A sleeve of cables and hoses, 34 mm thick, lies over a curved steel strip on top of a pole, and a wall on each side of the strip keeps it from slipping off as the machine pulls it about with up to 30 N sideways. Seen from the side, with a datum on the pole's axis, the strip's underside is flat at a height of 25 mm with corners at ±27 mm, rounded to 20 mm, and falls away at 65° on both sides; the strip is 2 mm thick. Each saddle has two walls, so 200 are made a year, and they must not cut the sleeve.

The outer edge is an arc of 74 mm radius about the datum, so the sleeve meets no corner when it rides up over it. But where the arc ends, a plain outline would run out in a 62° point, nearly 6 mm beyond each end of the strip, and the sleeve hangs down just there. Both points are therefore rounded to 3 mm. The rounding starts just beyond the strip, whose edge still butts against the wall all along. At the crown the wall stands 74 − 27 = 47 mm above the strip, 13 mm more than the sleeve's thickness. The inner edge follows the strip's underside exactly; the strip's edge then butts against the wall all along and can be welded.

A push of 30 N at the rim bends the wall with 30 x 47 = 1,410 N mm. Over the 54 mm crown, 2 mm of sheet has a section modulus of 36 mm³ and sees 39 MPa, which DC01 bears easily.

The wall is flat, so the laser alone cuts its outline. It leaves the edges square and sharp, however, and the rim's could cut the sleeve. A brushing machine therefore rounds the edges of both faces to 0.5 mm, all round the wall, before welding. Along the strip, 1.5 mm of its 2 mm edge still butts against the wall, and the groove left below takes the weld. The powder coat that follows does not replace this, as it draws thin over a sharp edge.

The model, in build123d:

```python
"""Saddle cheek."""

import math
from build123d import *

UP = (0, 0, 1)
RIGHT = (1, 0, 0)
FAR = (0, 1, 0)


def both(half, middle=0):
    return middle - half, middle + half


SHEET = 2
SADDLE_R = 74
TIP_R, EDGE_R = 3, 0.5  # the sleeve drags over both
ARCH_TOP, ARCH_HALF, ARCH_R, ARCH_SLOPE, ARCH_LEG = 25, 27, 20, 65, 72


def at(point, way=UP, x=None):
    """A place whose z runs along way."""
    return Plane(origin=point, x_dir=x or (FAR if abs(way[0]) == 1 else RIGHT), z_dir=way).location


def outline(corners, plane=Plane.XY):
    """A face through corners (u, v) or (u, v, radius)."""
    edges, ends = [], []
    for before, corner, after in zip([corners[-1], *corners], corners, [*corners[1:], corners[0]]):
        here = Vector(corner[:2])
        if len(corner) == 2:
            ends.append((here, here))
            continue
        back, ahead = ((Vector(p[:2]) - here).normalized() for p in (before, after))
        half = math.acos(back.dot(ahead)) / 2
        ends.append((here + back * corner[2] / math.tan(half), here + ahead * corner[2] / math.tan(half)))
        edges.append(Edge.make_three_point_arc(ends[-1][0], here + (back + ahead).normalized() * corner[2] * (1 / math.sin(half) - 1), ends[-1][1]))
    edges += [Edge.make_line(a[1], b[0]) for a, b in zip(ends, [*ends[1:], ends[0]]) if (a[1] - b[0]).length > 1e-6]
    return plane * Face(Wire.combine(edges)[0])


def symmetric(half):
    return [*half, *[(-c[0], *c[1:]) for c in reversed(half)]]


def prism(corners, axis, span, mode=Mode.ADD):
    """Extrudes corners along an axis: (y, z) along X, (x, z) along Y, (x, y) along Z."""
    plane, way = {"X": (Plane.YZ.offset(span[0]), RIGHT), "Y": (Plane.XZ.offset(-span[0]), FAR), "Z": (Plane.XY.offset(span[0]), UP)}[axis]
    extrude(outline(corners, plane), amount=span[1] - span[0], dir=way, mode=mode)


def bosses(points, way, diameter, length, mode=Mode.ADD):
    with Locations(*[at(p, way) for p in points]):
        Cylinder(diameter / 2, length, align=(Align.CENTER, Align.CENTER, Align.MIN), mode=mode)


def drilled(points, way, diameter, depth):
    bosses(points, way, diameter, depth, Mode.SUBTRACT)


def arch(leg, outset=0):
    """The right half of the saddle's underside: the end of its leg and its shoulder."""
    slope = math.radians(ARCH_SLOPE)
    x, z = ARCH_HALF + outset * math.tan(slope / 2), ARCH_TOP + outset
    return [(x + leg * math.cos(slope), z - leg * math.sin(slope)), (x, z)]


end, shoulder = arch(2 * ARCH_LEG)
with BuildPart() as cheek:
    bosses([(0, -SHEET / 2, 0)], FAR, 2 * SADDLE_R, SHEET)
    prism(symmetric([end, (*shoulder, ARCH_R)]), "Y", both(SHEET), Mode.SUBTRACT)
    fillet(cheek.edges().filter_by(Axis.Y).sort_by(Axis.Z)[:2], TIP_R)
    sides = cheek.edges().group_by(Axis.Y)
    fillet([*sides[0], *sides[-1]], EDGE_R)  # brushed all round, before welding
    drilled([(0, -SHEET / 2, SADDLE_R - 5)], FAR, 2.5, SHEET)

result = cheek.part
```
